This piece closes a wet-running servo's gear room and hangs the servo in its tray. Heights are from the servo's underside, x from its middle. It meets the middle case at z 24 on a 40 x 20 mm outline, where 2 mm screws arrive at x ±17.9, y ±7.9 and reach z 29.6. Inside the screws, the middle case's lip rises to z 24.7 as an octagon (the outline with 6 mm cut off its corners, drawn in by 1.1 mm), and a rubber ring round its foot seals against this piece's rim. The tray touches it at z 26.2 and has grommets for 4.6 mm holes on 49.5 x 10 mm. At x -10 a 5.97 mm output shaft leaves through a 9 x 1.5 mm bush, its lower face at z 34.25, and a 6 x 1 O-ring. The shaft's wheel is 17.6 mm across up to z 30.7; its lug, 7.5 mm long from the axis and 2.6 wide, reaches z 33.1, points to -x at mid-travel and must stop ±95 degrees from there against 0.82 N m. Pins of 1.5 mm end at z 35.2 (x 1.1, in a 4.2 mm gear recess down to z 32.6) and 35.4 (x 10.2); the gear at x 1.1 is 14.8 mm across and reaches z 34, and a 5.1 mm pinion at x 10.2 reaches z 34.25. A label of 11.1 x 16.5 mm, 0.15 thick, goes on top. Yearly need: 200,000.

The shaft, both pins and the tray must stay aligned, so their seats belong in one moulding. PA6-GF30 gives the stiffness and takes thread-forming screws directly.

- The bush presses into an 8.92 mm seat. Above it, a 7.47 mm gland squeezes the O-ring to 0.75 mm, or 25%.
- Two 3.6 mm bosses hold the pin ends. The shoulder falls toward the motor end, so a raised deck covers the pin at x 10.2.
- Side walls are 1 mm, eased to about 0.9 beside the output wheel.
- Stops carry 0.82 / 0.00625 = 131 N at mid-contact. Each is 2 mm thick, joins the side wall and has a brace behind it.
- Ears are 2.6 mm thick with a rib on top. Their holes open outward through 2.6 mm slots, so grommets slide in.
- Tapered pilot holes, 1.6 mm at the bottom and 8 deep, take the last 5.6 mm of each screw.

The model, in CadQuery:

```python
"""Top case."""

import math
import cadquery as cq

CASE_L, CASE_W, CASE_H = 40, 20, 37.5
CORNER_R, EDGE_R = 1, 0.2
SEAM_Z = 24
DRAFT = 0.55  # degrees
SLOPE = math.tan(math.radians(DRAFT))
WALL = 1
CORNER_CUT = 6  # rooms, lips and seals pass inside the screws as an octagon
OCTAGON_R = 2.4
LEAD_IN, PIN_LEAD_IN = 0.3, 0.15
EASE = 0.1  # overlap of the stops with the ceiling, and the band of heights in which edges are picked
INSIDE_R = 0.4  # inside corners of the mouldings
SCREW_X, SCREW_Y = 17.9, 7.9
PILOT_D = 1.6
PILOT_DEPTH = 8
SCREW_PLACES = [(i * SCREW_X, j * SCREW_Y) for i in (-1, 1) for j in (-1, 1)]
SHOULDER_Z, LEDGE_Z, TOP_Z = 33, 36, 36.5
REAR_BEVEL = LEDGE_Z - SHOULDER_Z
OUTPUT_DECK_X0, OUTPUT_DECK_X1, OUTPUT_DECK_W, OUTPUT_DECK_LEAN = -18.4, 1, 18.6, 0.8
LABEL_DECK_X0, LABEL_DECK_X1, LABEL_DECK_W, LABEL_DECK_FOOT = 2.1, 15.8, 18.2, 18.3
DECK_FLARE = 0.15
BULGE_R, NOTCH_R = 2, 3
BOSS_FOOT_D, BOSS_TOP_D = 12.8, 11
RECESS_X, RECESS_L, RECESS_W, RECESS_DEPTH = 9.3, 11.4, 16.8, 0.35
EAR_SPAN, EAR_W, EAR_Z, EAR_T, EAR_R = 54.2, 17.6, 26.2, 2.6, 1.2
MOUNT_L, MOUNT_W, MOUNT_D, MOUNT_SLOT = 49.5, 10, 4.6, 2.6  # standard servo tray: 41 x 20.5 opening, four grommets
RIB_W, RIB_H, RIB_KNEE, RIB_TIP = 2, 1, 22.2, 25.2
BAND_X, BAND_PROUD = 18.9, 0.05  # the parting line steps up to the ears here
STOUT = (22.5, 0.95, 1.15)
WHEEL_OUT = (0.6, 28, -0.3, STOUT)
OUTPUT_X = -10
MIDDLE_X = OUTPUT_X + 11.1
END_X = MIDDLE_X + 9.1
FACE_1, FACE_2, FACE_3, FACE_OUT = 1, 1.2, 2.9, 5.2
END_FLOAT = 0.1
GEAR_GAP = 0.4  # between wheels, of which float and rocking take 0.35 at most
RUN_GAP = 0.25  # between a wheel and the case
DECK_Z, DECK_T, PAD_H = 22.2, 1, 0.2
DECK_UNDER_Z = DECK_Z - DECK_T
GEAR_1_Z = DECK_Z + PAD_H + END_FLOAT
GEAR_2_Z = GEAR_1_Z + FACE_1 + GEAR_GAP
OUTPUT_Z = GEAR_2_Z + FACE_2 + GEAR_GAP
WHEEL_3_Z = OUTPUT_Z + FACE_OUT + GEAR_GAP
TRAIN_TOP_Z = WHEEL_3_Z + FACE_3 + RUN_GAP
PIN_D, MIDDLE_PIN_L, END_PIN_L = 1.5, 14, 10  # each is pressed to the floor of its hole in the middle case, and dowels the top case without play
PIN_BOSS_D, MIDDLE_PIN_Z, END_PIN_Z = 3.6, DECK_UNDER_Z, 25.4
DISH_3 = 1.4
SHAFT_HOLE_D = 6.2
BUSH_D = 9
BUSH_L = 1.5
BUSH_PRESS = 0.08
BUSH_Z = TRAIN_TOP_Z
SHAFT_GLAND_D = 7.47
SHAFT_GLAND_H = 1.3
TRAVEL = 95  # each way, to the stops
LUG_W = 2.6
STOP_T, STOP_R, BRACE_R, BRACE_L = 2, 5, 7, 1.8
CEILING_Z = 35


def level(z, x=0, y=0):
    return cq.Workplane("XY", origin=(x, y, z))


def tip_r(toothing):
    module, teeth, shift, (_, addendum, _) = toothing
    return module * (teeth / 2 + addendum + shift)


def half_section(points, x=0, y=0):
    """Points (radius, z), revolved about the upright at x, y."""
    return cq.Workplane("XZ", origin=(x, y, 0)).polyline(points).close().revolve()


def blind_hole(d, mouth_z, floor_z, x=0, y=0, lead_in=PIN_LEAD_IN, slope=0):
    """A hole with a chamfered mouth."""
    way, r = math.copysign(1, floor_z - mouth_z), d / 2
    wide = r + slope * abs(floor_z - mouth_z)
    return half_section([(0, mouth_z), (wide + lead_in, mouth_z), (wide, mouth_z + way * lead_in), (r, floor_z), (0, floor_z)], x, y)


def rounded_rect(length, width, r):
    return cq.Sketch().rect(length, width).vertices().fillet(r).reset()


def octagon(inset):
    """The case's outline with its corners cut off, drawn in by inset."""
    x, y, cut = CASE_L / 2 - inset, CASE_W / 2 - inset, CORNER_CUT - inset * (2 - math.sqrt(2))
    points = [(x, y - cut), (x - cut, y), (cut - x, y), (-x, y - cut), (-x, cut - y), (cut - x, -y), (x - cut, -y), (x, cut - y)]
    outline = cq.Wire.makePolygon([cq.Vector(*point) for point in points], close=True)
    return cq.Sketch().face(outline).vertices().fillet(OCTAGON_R - inset).reset()


def deck_outline(x0, x1, width, front_r):
    return (
        cq.Sketch()
        .push([((x0 + x1) / 2, 0)])
        .rect(x1 - x0, width)
        .reset()
        .vertices("<X")
        .fillet(CORNER_R)
        .reset()
        .vertices(">X")
        .fillet(front_r)
        .reset()
    )


def ear_plan(inset):
    """The ears with their open holes, drawn in by inset."""
    slot = MOUNT_SLOT + 2 * inset
    return (
        rounded_rect(EAR_SPAN - 2 * inset, EAR_W - 2 * inset, EAR_R - inset)
        .rarray(MOUNT_L, MOUNT_W, 2, 2)
        .circle(MOUNT_D / 2 + inset, mode="s")
        .reset()
        .rarray(EAR_SPAN, MOUNT_W, 2, 2)
        .rect(EAR_SPAN - MOUNT_L, slot, mode="s")
        .reset()
        .clean()
        .vertices()
        .filter(lambda v: abs(abs(abs(v.Center().y) - MOUNT_W / 2) - slot / 2) < 1e-3)
        .fillet(EDGE_R - inset)
        .reset()
    )


def block(foot, foot_z, head, head_z):
    """Straight-sided body between two outlines."""
    return level(foot_z).placeSketch(foot, head.moved(cq.Location(cq.Vector(0, 0, head_z - foot_z)))).loft(ruled=True)


end, side = CASE_L / 2, CASE_W / 2

# walls, with the bevel at the output's end and the shoulder that falls toward the motor's
profile = (
    cq.Workplane("XZ")
    .polyline([(-end, SEAM_Z), (end, SEAM_Z), (end, SHOULDER_Z), (LABEL_DECK_X0, LEDGE_Z), (REAR_BEVEL - end, LEDGE_Z), (-end, SHOULDER_Z)])
    .close()
    .extrude(CASE_W, both=True)
)
top = (
    level(SEAM_Z)
    .placeSketch(rounded_rect(CASE_L, CASE_W, CORNER_R))
    .extrude(LEDGE_Z - SEAM_Z, taper=DRAFT)
    .intersect(profile)
)
top = (
    top.edges()
    .filter(lambda e: e.BoundingBox().zmin > SHOULDER_Z - 1 and (abs(e.Center().y) > side - 1 or abs(e.Center().x) > end - 1))
    .fillet(EDGE_R)
)

# output deck with its notch
deck = block(
    deck_outline(OUTPUT_DECK_X0 - OUTPUT_DECK_LEAN, OUTPUT_DECK_X1 + DECK_FLARE, OUTPUT_DECK_W + 2 * DECK_FLARE, CORNER_R), SHOULDER_Z + 0.5,
    deck_outline(OUTPUT_DECK_X0, OUTPUT_DECK_X1, OUTPUT_DECK_W, CORNER_R), TOP_Z,
)
deck = deck.cut(level(SHOULDER_Z, LABEL_DECK_X0).circle(NOTCH_R).extrude(CASE_H - SHOULDER_Z))
top = top.union(deck.faces(">Z").edges().fillet(EDGE_R))

# label deck with its bulge and recess
deck = block(
    deck_outline(LABEL_DECK_X0 - DECK_FLARE, LABEL_DECK_FOOT, LABEL_DECK_W + 2 * DECK_FLARE, 2 * EDGE_R), SHOULDER_Z,
    deck_outline(LABEL_DECK_X0, LABEL_DECK_X1, LABEL_DECK_W, 2 * EDGE_R), TOP_Z,
)
deck = deck.union(level(SHOULDER_Z, LABEL_DECK_X0).circle(BULGE_R).extrude(TOP_Z - SHOULDER_Z))
top = top.union(deck.faces(">Z").edges().fillet(EDGE_R))
top = top.cut(level(TOP_Z, RECESS_X).placeSketch(rounded_rect(RECESS_L, RECESS_W, EDGE_R)).extrude(-RECESS_DEPTH))

# conical boss
boss = cq.Solid.makeCone(BOSS_FOOT_D / 2, BOSS_TOP_D / 2, CASE_H - TOP_Z, cq.Vector(OUTPUT_X, 0, TOP_Z))
top = top.union(cq.Workplane(obj=boss)).faces(">Z").edges().fillet(2 * EDGE_R)

# ears with open holes and blended roots, their rounded ribs, and the band beneath them
foot = EAR_Z + EAR_T
ears = block(ear_plan(0), EAR_Z, ear_plan(EAR_T * SLOPE), foot).faces(">Z").edges().chamfer(EDGE_R / 2)
top = (
    top.union(ears)
    .edges("|Y")
    .edges(cq.selectors.BoxSelector((-end, -side, foot - EASE / 2), (end, side, foot + EASE / 2)))
    .fillet(EDGE_R)
)
toe = RIB_TIP + (RIB_TIP - RIB_KNEE) / 2
ribs = (
    cq.Workplane("XZ")
    .polyline([(-toe, foot - RIB_H / 2), (toe, foot - RIB_H / 2), (RIB_KNEE, foot + RIB_H), (-RIB_KNEE, foot + RIB_H)])
    .close()
    .extrude(RIB_W / 2, both=True)
    .edges("not <Z")
    .fillet(EDGE_R)
)
top = top.union(ribs)
band = rounded_rect(CASE_L + 2 * BAND_PROUD, CASE_W + 2 * BAND_PROUD, CORNER_R + BAND_PROUD).rect(2 * BAND_X, 2 * CASE_W, mode="s")
top = top.union(level(SEAM_Z).placeSketch(band).extrude(EAR_Z - SEAM_Z))

# gear room: its ceiling follows the shoulder, and rises under the label
inside = level(SEAM_Z).placeSketch(octagon(WALL)).extrude(CASE_H - SEAM_Z, taper=DRAFT)
bevel_x = REAR_BEVEL - end + WALL * (math.sqrt(2) - 1)
room = (
    cq.Workplane("XZ")
    .polyline([(-end, SEAM_Z), (end, SEAM_Z), (end, SHOULDER_Z - WALL), (LABEL_DECK_X0, CEILING_Z), (bevel_x, CEILING_Z), (-end, CEILING_Z - bevel_x - end)])
    .close()
    .extrude(CASE_W, both=True)
    .intersect(inside)
)
room = (
    room.faces()
    .filter(lambda face: abs(face.normalAt().z) < 0.5)
    .edges()
    .filter(lambda e: e.BoundingBox().zmin > EAR_Z)
    .fillet(INSIDE_R)
)
vault = block(
    deck_outline(OUTPUT_X, LABEL_DECK_FOOT - WALL / 2, LABEL_DECK_W - 2 * WALL + DECK_FLARE, CORNER_R), SHOULDER_Z - WALL,
    deck_outline(OUTPUT_X, LABEL_DECK_X1 - WALL / 3, LABEL_DECK_W - 2 * WALL, CORNER_R), CEILING_Z,
)
vault = vault.faces(">Z").edges().fillet(INSIDE_R).intersect(inside)
top = top.cut(room.union(vault))

# the walls beside the output wheel are eased
top = top.cut(level(SEAM_Z, OUTPUT_X).circle(tip_r(WHEEL_OUT) + LEAD_IN).extrude(WHEEL_3_Z - SEAM_Z, taper=DRAFT))

# two stops for the output's lug, each with a brace behind it
for way in (-1, 1):
    stop = (
        level(CEILING_Z + EASE, (STOP_R + side - WALL / 2) / 2, -way * (LUG_W + STOP_T) / 2)
        .rect(side - WALL / 2 - STOP_R, STOP_T)
        .extrude(WHEEL_3_Z - CEILING_Z, taper=DRAFT)
    )
    brace = (
        level(CEILING_Z + EASE, BRACE_R, -way * (LUG_W + STOP_T + BRACE_L) / 2)
        .rect(STOP_T, STOP_T + BRACE_L)
        .extrude(WHEEL_3_Z - CEILING_Z, taper=DRAFT)
    )
    top = top.union(stop.union(brace).rotate((0, 0, 0), (0, 0, 1), way * (180 - TRAVEL)).translate((OUTPUT_X, 0, 0)))

# seat of the bush, gland of the shaft ring, and the shaft's hole
top = top.union(level(BUSH_Z, OUTPUT_X).circle(BUSH_D / 2 + WALL).extrude(CEILING_Z - BUSH_Z))
seat, gland, shoulder = (BUSH_D - BUSH_PRESS) / 2, SHAFT_GLAND_D / 2, BUSH_Z + BUSH_L
top = top.cut(
    half_section([(0, BUSH_Z), (seat + LEAD_IN, BUSH_Z), (seat, BUSH_Z + LEAD_IN), (seat, shoulder), (gland + PIN_LEAD_IN, shoulder), (gland, shoulder + PIN_LEAD_IN), (gland, shoulder + SHAFT_GLAND_H),
                  (SHAFT_HOLE_D / 2, shoulder + SHAFT_GLAND_H), (SHAFT_HOLE_D / 2, CASE_H), (0, CASE_H)], OUTPUT_X)
)

# sockets of the two gear pins
for x, thrust_z, pin_top in ((MIDDLE_X, WHEEL_3_Z + FACE_3 - DISH_3, MIDDLE_PIN_Z + MIDDLE_PIN_L), (END_X, TRAIN_TOP_Z, END_PIN_Z + END_PIN_L)):
    mouth = thrust_z + END_FLOAT
    top = top.union(level(mouth, x).circle(PIN_BOSS_D / 2).extrude(CEILING_Z - mouth))
    top = top.cut(blind_hole(PIN_D, mouth, pin_top + 2 * END_FLOAT, x))

# pilot holes of the case screws
for x, y in SCREW_PLACES:
    top = top.cut(blind_hole(PILOT_D, SEAM_Z, SEAM_Z + PILOT_DEPTH, x, y, LEAD_IN, SLOPE))

result = top
```
